- An arm that reaches forward from a slide to the hand that holds a van's gear knob.
- Datum: middle of the slide's saddle; z forward.
- Saddle above: flat underside from z = −55 to 55, with M6 threads at ±33 and 5 mm slotted spring pins at ±47 that stand down 3 mm.
- Hand: a square spigot of 18.9 mm from z = 273 to 318, with M6 threads at 283 and 307 facing down. The hand's body begins at 318.
- The knob is at z = 358, up to 180 mm below the arm's middle, and pushes back with 300 N in any level direction.
- It starts and stops hard at 1.5 m/s, so it should be light.
- 5 a year.

Pushed sideways at the knob, the arm bends and twists at once, and a closed tube does both well. Stock 6061 square tube, 25.4 mm with 3.175 mm walls, also fits the spigot: its bore is 19.05 mm. At the saddle's front screw, 300 N × 325 mm gives 53 MPa. The twist, 300 N × 180 mm, adds 17 MPa of shear. Ahead of the saddle the tube bends about 1.7 mm at the knob, and its twist adds about 2.5 mm.

The making is sawing to 373 mm and drilling. At the saddle, 11 mm holes in the lower wall let the M6 heads through, so they bear on the inside of the upper wall. Clamping through both walls would squeeze the tube. Pin holes sit outside these screws, where their spacing is widest. At the front, two holes in the lower wall take the hand's screws.

CAD program (build123d, mm):

```python
"""Gear bar."""

from functools import cache
from build123d import *

CLEAR = {3: 3.4, 4: 4.5, 5: 5.5, 6: 6.6, 8: 9, 10: 11, 12: 13}
CAP_HEAD = {3: 5.5, 4: 7, 5: 8.5, 6: 10, 8: 13, 10: 16, 12: 18}
SADDLE_L = 110
GEAR_BAR = 25.4
GEAR_BAR_WALL = 3.175
GEAR_BAR_SCREWS = 33
GEAR_BAR_PINS = 47
HAND_REACH = 358
HAND_SPIGOT = (40, 85)
HAND_SCREWS = (51, 75)
CUT = Mode.SUBTRACT
UP = (0, 0, 1)
EAST = (1, 0, 0)
WEST = (-1, 0, 0)


def facing(point, way=UP, x=None):
    """A place whose z points along way."""
    return Location(Plane(point, x_dir=x, z_dir=way))


def rod(d, z0, z1, mode=Mode.ADD):
    with Locations((0, 0, (z0 + z1) / 2)):
        Cylinder(d / 2, abs(z1 - z0), mode=mode)


def about(size):
    return -size / 2, size / 2


def holes(places, d, deep, way=UP):
    with Locations(*(facing(p, way) for p in places)):
        rod(d, 0, -deep, CUT)


def counterbored(places, m, deep, sunk, way=UP):
    holes(places, CLEAR[m], deep, way)
    holes(places, CAP_HEAD[m] + 1, sunk, way)


GEAR_BAR_ENDS = (-SADDLE_L / 2, HAND_REACH - HAND_SPIGOT[0])


@cache
def make_gear_bar():
    """Hangs under the saddle; x points down."""
    with BuildPart() as bar:
        with BuildSketch(Plane.XY.offset(GEAR_BAR_ENDS[0])):
            RectangleRounded(GEAR_BAR, GEAR_BAR, 1)
            Rectangle(GEAR_BAR - 2 * GEAR_BAR_WALL, GEAR_BAR - 2 * GEAR_BAR_WALL, mode=CUT)
        extrude(amount=GEAR_BAR_ENDS[1] - GEAR_BAR_ENDS[0])
        counterbored([(GEAR_BAR / 2, 0, z) for z in about(2 * GEAR_BAR_SCREWS)], 6, GEAR_BAR, GEAR_BAR / 2, EAST)  # the heads pass through and bear on the upper wall
        holes([(-GEAR_BAR / 2, 0, z) for z in about(2 * GEAR_BAR_PINS)], 5, GEAR_BAR / 2, WEST)
        holes([(GEAR_BAR / 2, 0, HAND_REACH - x) for x in HAND_SCREWS], CLEAR[6], GEAR_BAR / 2, EAST)
    return bar.part


result = make_gear_bar()
```
